The encoder at the back of a servo motor needs a lid that also carries its receptacle. Stations run rearward from the lid's rim, which sits on a 1 mm flat gasket.
- Housing end: a flat sealing land from 96 to 159 mm diameter, with four M4 threads on a 120 mm circle at 45°, which run right through into the brake's room.
- Inside: a spring plate 96 mm across, up to 4.2 mm; the encoder, 68 mm across, up to 30 mm; above it a loop of cable up to 40.5 mm.
- Receptacle on the connector side: axis at 23 mm, flange 38.1 mm square, barrel 28.6 mm, four M3 screws on a 29.36 mm square. Its flange needs a flat seat, 65 mm from the motor's axis.
- The lid may end 80 mm from the rim at most.
- Coolant spray, IP67; workshop knocks.
- 3,000 a year.

A round pot with a square boss on its side is awkward to machine but easy to cast. It is pressure die cast in A380, with a side core for the receptacle's hole. Then rim and pad are milled, the pad is bored and tapped, and the part is painted.

The shell is 108 mm outside with a 2.5 mm wall, so it clears the 96 mm spring plate and stands well within the sealing land. It is 44 mm long, which leaves about 1 mm over the cable loop. Draft is 1° outside and 1.5° inside.

The boss is 43 mm wide, for the 38.1 mm flange, and its wall is at least 5 mm thick to hold M3 threads. These run right through, so the screws need seals under their heads. The hole is bored to 29.5 mm.

Four lugs, 11 mm wide and 5 mm high, put the M4 screws outside the shell, where their holes don't open into the lid. The housing's threads do open into the brake's room, so these screws need seals under their heads too.

The part in CadQuery (millimetres):

```python
"""Encoder cover. Its rim is at z = 0, and z runs rearward.

Sizes that end in _AT are stations from the motor's mounting face, where the rim is at CAP_AT.
"""

from math import cos, radians, sin, tan
import cadquery as cq

CLEARANCE = {3: 3.4, 4: 4.5, 5: 5.5, 6: 6.6, 8: 9.0, 10: 11.0}
DIE_STOCK = 0.5
GASKET = 1.0
GASKET_SQUEEZE = 0.15
SQUEEZED = GASKET - GASKET_SQUEEZE
HOUSING_END_AT = 266
CAP, CAP_WALL, CAP_END_AT, CAP_BOSS, CAP_PAD_THICK = 108, 2.5, 311, 43, 5  # encoder cover
CAP_SCREW_CIRCLE, CAP_LUG, CAP_LUG_HIGH = 120, 11, 5
CAP_AT = HOUSING_END_AT + SQUEEZED
SIGNAL = dict(flange=38.1, thick=3.2, pitch=29.36, screw=3, thread=31.75, reach=19, barrel=28.6, hole=29.5)
SIGNAL_AT, SIGNAL_PAD = 290, 65


def ring_of(circle, count, first):
    """Points evenly round a circle of that diameter, the first at that angle."""
    turns = [radians(first + k * 360 / count) for k in range(count)]
    return [(circle / 2 * cos(t), circle / 2 * sin(t)) for t in turns]


def square_of(pitch):
    return [(a * pitch / 2, b * pitch / 2) for a, b in ((1, 1), (-1, 1), (-1, -1), (1, -1))]


CAP_SCREWS = ring_of(CAP_SCREW_CIRCLE, 4, 45)

CAP_LONG = CAP_END_AT - CAP_AT
SIGNAL_SCREWS = [(y, SIGNAL_AT + z) for y, z in square_of(SIGNAL["pitch"])]
CAP_DRAFT = 1.5


def cap_outline(inset, pad, z):
    """The encoder cover across its axis: a round shell with a boss for the receptacle, whose face is at x = pad."""
    return (
        cq.Sketch()
        .circle(CAP / 2 - inset)
        .push([(pad / 2, 0)])
        .rect(pad, CAP_BOSS - 2 * inset)
        .reset()
        .clean()
        .vertices()
        .fillet(2)
        .reset()
        .moved(cq.Location((0, 0, z)))
    )


def encoder_cover_room():
    deep, pad = CAP_LONG - CAP_WALL, SIGNAL_PAD - CAP_PAD_THICK
    lean = deep * tan(radians(CAP_DRAFT))
    return (
        cq.Workplane("XY")
        .placeSketch(cap_outline(CAP_WALL, pad, -DIE_STOCK), cap_outline(CAP_WALL + lean, pad - lean, deep))
        .loft(ruled=True)
        .faces(">Z")
        .edges()
        .fillet(1)
    )


def encoder_cover_casting():
    s, lean = DIE_STOCK, CAP_LONG * tan(radians(1))
    shell = (
        cq.Workplane("XY")
        .placeSketch(cap_outline(0, SIGNAL_PAD + 0.3 + lean, -s), cap_outline(lean, SIGNAL_PAD + 0.3, CAP_LONG))
        .loft(ruled=True)
        .faces(">Z")
        .edges()
        .fillet(1.5)
    )
    lugs = (
        cq.Workplane("XY", origin=(0, 0, -s))
        .polarArray(CAP_SCREW_CIRCLE / 2 - 4, 45, 360, 4)
        .slot2D(8 + CAP_LUG, CAP_LUG)
        .extrude(CAP_LUG_HIGH + s, taper=2)
    )
    hole = cq.Solid.makeCone(CLEARANCE[4] / 2, CLEARANCE[4] / 2 + 0.3, CAP_LUG_HIGH + s)
    holes = (
        cq.Workplane("XY", origin=(0, 0, -s))
        .pushPoints(CAP_SCREWS)
        .eachpoint(lambda loc: hole.moved(loc), True)
    )
    return shell.union(lugs).cut(encoder_cover_room()).cut(holes)


# the rim and the receptacle's pad are machined flat
machined = cq.Workplane("XY", origin=(-CAP, 0, 0)).box(
    CAP + SIGNAL_PAD, 2 * CAP, CAP, centered=(False, True, False)
)
signal_holes = (
    cq.Workplane("YZ", origin=(SIGNAL_PAD, 0, 0))
    .pushPoints([(0, SIGNAL_AT - CAP_AT)])
    .circle(SIGNAL["hole"] / 2)
    .extrude(-CAP_PAD_THICK - 3)
)
signal_screw_holes = (
    cq.Workplane("YZ", origin=(SIGNAL_PAD, 0, 0))
    .pushPoints([(y, z - CAP_AT) for y, z in SIGNAL_SCREWS])
    .circle(3 / 2)
    .extrude(-CAP_PAD_THICK - 3)
)

cover = encoder_cover_casting().intersect(machined).cut(signal_holes).cut(signal_screw_holes)

result = cover
```
